When a robot thumb is pushed by hand, its two cords go slack and could jump off their pulleys. Something has to keep them in.

Both pulleys turn on one pin. Measure along it from the inner face of a fixed lug, where your part can be attached. On the side where the cords lie, the lug ends about 6 mm from the pin's axis. The first pulley fills 0.05 to 2.25 mm and has a rim radius of 3.2 mm. The second fills 2.3 to 4.5 mm, with a rim radius of 6.95 mm. The cords are 0.7 mm thick.

Angles count about the pin, from the thumb's back toward its tip. However the thumb is bent, both cords lie on their pulleys somewhere between about 240° and 280°. The keeper must never rub on a pulley. It carries no load while the cords are taut. Indoor use, 200 pieces a year.

One stepped arc can close both grooves. It covers 225° to 290°, a little more than the stretch where the cords always lie.

Its base lies on the lug, stands out 2.2 mm past the lug's edge, and is 1.85 mm high. The inner edge, at radius 3.65 mm, stands 0.45 mm off the small pulley's rim. The base ends 0.45 mm short of the large pulley's side. From its outer edge a wall 1 mm thick rises to 4.5 mm, level with that pulley's far side, at an inner radius of 7.2 mm. That leaves 0.25 mm to the rim. Both gaps are smaller than the 0.7 mm cord, so a slack loop stays in its groove.

Only a loose cord ever touches the part, so PA12 is strong enough and adhesive holds it, on the 13 mm² or so that meet the lug; there is no room for a screw beside the pulleys. Powder printing makes the stepped arc without a tool, which suits 200 small pieces a year. But it is true only to about 0.2 mm, which would leave just 0.05 mm of a 0.25 mm gap beside the large pulley. So the base has 0.45 mm there, as at the small pulley's rim: the print's error makes that 0.25 to 0.65 mm, still less than a cord.

Nothing on the part sets its distance from the pin, and a keeper bonded by eye could rub. So it is bonded before the pulleys go in, with its wall against a turned disc of 7.2 mm radius on the pin. That keeps the wall 0.25 mm off the large rim, whatever the print's error.

The model, in build123d:

```python
"""Cord keeper. Bonded to the fixed lug, it closes the grooves of both pulleys where their cords always lie."""

from build123d import *

ROOT_SLOT = 8.2
CURL_R = 2.75
ROOT_R = 6.5
PULLEY_T = 2.2
RIM = 0.45
PULLEY_PLAY = 0.05
CURL_PULLEY_X = PULLEY_PLAY - ROOT_SLOT / 2
ROOT_PULLEY_X = CURL_PULLEY_X + PULLEY_T + PULLEY_PLAY
KEEPER_GAP, KEEPER_T, KEEPER_ARC = 0.25, 1, (225, 290)  # the gap to the large pulley's rim is a third of a cord, and is set by a disc when the keeper is bonded; the small pulley's rim has 0.45
PRINT_ERROR = 0.2  # the base is drawn so much lower, as it may come out too high

inner = ROOT_R + RIM + KEEPER_GAP
with BuildPart() as keeper:
    with BuildSketch(Plane.XZ.rotated((0, 0, KEEPER_ARC[0]))):
        lip, top = ROOT_PULLEY_X + ROOT_SLOT / 2 - KEEPER_GAP - PRINT_ERROR, ROOT_PULLEY_X + ROOT_SLOT / 2 + PULLEY_T
        Polygon((CURL_R + 2 * RIM, 0), (inner + KEEPER_T, 0), (inner + KEEPER_T, top), (inner, top), (inner, lip), (CURL_R + 2 * RIM, lip), align=None)
    revolve(axis=Axis.Z, revolution_arc=KEEPER_ARC[1] - KEEPER_ARC[0])

result = keeper.part
```
